A robot's wrist hangs by a fork from the tip of the forearm. This part is the pivot, fixed in the fork while the forearm's bearings turn on it.

Levels in mm along the pivot, from the fork's middle:
- First cheek: −47 to −31, bore 30, four M3 threads on a 42 circle in its outer face. Nothing may stand beyond −50.
- Bearing inner rings, bore 20: −21 to −6 and 6 to 21. They slide on and are clamped together, with a loose spacer and a shim between them from −6 to 6.
- A seal lip for 30 mm runs between −29 and −22.
- Second cheek: filled by a loose sleeve from 21 to 48, bored 20 up to 42, then 13. An M12 locknut, 14.4 high, bears on its end.
- Load: about 400 N at rest; allow three times that in motion.
- Quantity 400 a year.

One stepped shaft can locate the wrist, carry both bearings and take the clamping nut. It is turned from 42CrMo4, and the seal's track and the bearing journal are ground. Even with all of the 1.2 kN in one cheek, 25 mm from the bearing's middle, the 20 mm section sees about 40 MPa of bending, so the bearings set the size, not strength.

A 52 mm flange, 3 mm thick, lies against the first cheek and ends flush at −50. Four countersunk M3 screws keep it from turning. A 30 mm length fills the cheek's bore and runs on under the seal to a shoulder at −21, where the first inner ring stops.

The journal is 19.99 mm, so the rings slide. It ends at 40, 2 mm short of the sleeve's floor; the nut therefore squeezes sleeve and rings, not the shaft's step. The M12 thread runs to 65, past the nut.

The model, in CadQuery:

```python
"""Wrist shaft."""

import cadquery as cq

FIT = 0.03  # a spigot is this much under its H7 seat
SLIDE = 0.01
LEAD = 0.5  # lead-in chamfers
CLEAR = {3: 3.4, 4: 4.5, 5: 5.5, 6: 6.6, 8: 9, 10: 11}
TIP_BEARING = (20, 42, 15, 12)
TIP_SEAL = 30
WRIST_W = 100
SHAFT_FLANGE, SHAFT_FLANGE_T, SHAFT_PCD, TIP_SHOULDER, SLEEVE_END, SHAFT_END = 52, 3, 42, 6, 48, 65

EAR_FACE = -WRIST_W / 2 + SHAFT_FLANGE_T

TIP_INNER, TIP_JOURNAL = TIP_SHOULDER + TIP_BEARING[2], TIP_BEARING[0] - SLIDE
SHAFT_SECTION = [
    (SHAFT_FLANGE - 1, -WRIST_W / 2),
    (SHAFT_FLANGE, LEAD - WRIST_W / 2),
    (SHAFT_FLANGE, EAR_FACE),
    (TIP_SEAL - FIT, EAR_FACE),
    (TIP_SEAL - FIT, -TIP_INNER - 1.5),
    (TIP_SEAL - 1.5, -TIP_INNER),
    (TIP_JOURNAL, -TIP_INNER),
    (TIP_JOURNAL, SLEEVE_END - 8.5),
    (TIP_JOURNAL - 1, SLEEVE_END - 8),
    (9.4, SLEEVE_END - 8),
    (9.4, SLEEVE_END - 4),
    (12, SLEEVE_END - 4),
    (12, SHAFT_END - 1.3),
    (9.4, SHAFT_END),
]

shaft = (
    cq.Workplane("XZ")
    .polyline([(0, -WRIST_W / 2), *[(d / 2, z) for d, z in SHAFT_SECTION], (0, SHAFT_END)])
    .close()
    .revolve(360, (0, 0, 0), (0, 1, 0))
)

shaft = (
    shaft.faces("<Z")
    .workplane(origin=(0, 0, -WRIST_W / 2))
    .polarArray(SHAFT_PCD / 2, 45, 360, 4)
    .cskHole(CLEAR[3], 2.24 * 3, 90)  # ISO 10642
)

result = shaft
```
